One rubber piece has to seal a cable gland onto any inner sheath from 9 to 14 mm, against 15 bar from an explosion and against water.

Distances run from where the piece bears on its seat, at 19 mm diameter. The seat slopes 15°, deeper toward the middle, round a 14.5 mm throat. A 20.3 mm pocket holds that end for 3 mm. The other end stands in a sliding cone's 20.3 mm recess, 2.5 mm deep, with a flat floor and a 14.3 mm bore. Between the pockets the surrounding bore opens to 24 mm.

The floor starts at 16 mm and closes to 7 mm. On sheaths over 11 mm the spare rubber is driven into the gap between the pockets and halts the floor up to 2.6 mm short. Until a cable is fitted, a 1.2 mm disc lies on the floor, and the seal must lightly touch it. Thrust is up to 4.1 kN, service −60 to +125 °C. We need 10,000 a year, and spares.

Silicone stays flexible at −60 °C and stands 125 °C. The piece is a tube with a 14 mm bore, so the largest sheath just enters, and 20 mm outside, so it slips into both pockets. Its 15 mm length gives 0.2 mm of squeeze against the disc.

The danger is that the wall bows outward into the 24 mm bore. Both ends are therefore hollowed 1.5 mm deep and bear only near the outside, at about 9.35 mm radius. A round groove 1.3 mm deep thins the waist to 1.7 mm, centred at 7.85 mm radius. The thrust passes 1.5 mm outside the waist and folds it onto the cable.

Compression moulding suits so simple a shape. The mould parts in the root of the groove, where flash touches no sealing face, and the soft rubber strips past the ridge that forms the groove.

The model, in OpenSCAD:

```openscad
// Cable seal.

$fn = 96;

CHAMFER = 0.5;
SEAL_D = 20;
SEAL_BORE = 14;
SEAL_L = 15;
DISH_D = 18.4;  // hollow ends take the thrust at their outer edge, so that the wall bows inward
DISH_L = 1.5;
WAIST = 1.3;  // depth and radius of the groove at which the seal folds onto the sheath
WAIST_R = 1.5;

// Corners [diameter, z] as points of a half section.
function half(corners) = [for (c = corners) [c[0] / 2, c[1]]];

module seal() {
    rotate_extrude()
        difference() {
            // sleeve with hollow ends
            polygon(half([
                [SEAL_BORE, DISH_L],
                [DISH_D, 0],
                [SEAL_D - 2 * CHAMFER, 0],
                [SEAL_D, CHAMFER],
                [SEAL_D, SEAL_L - CHAMFER],
                [SEAL_D - 2 * CHAMFER, SEAL_L],
                [DISH_D, SEAL_L],
                [SEAL_BORE, SEAL_L - DISH_L]
            ]));
            // groove round the waist
            translate([SEAL_D / 2 - WAIST + WAIST_R, SEAL_L / 2])
                circle(r = WAIST_R);
        }
}

seal();
```
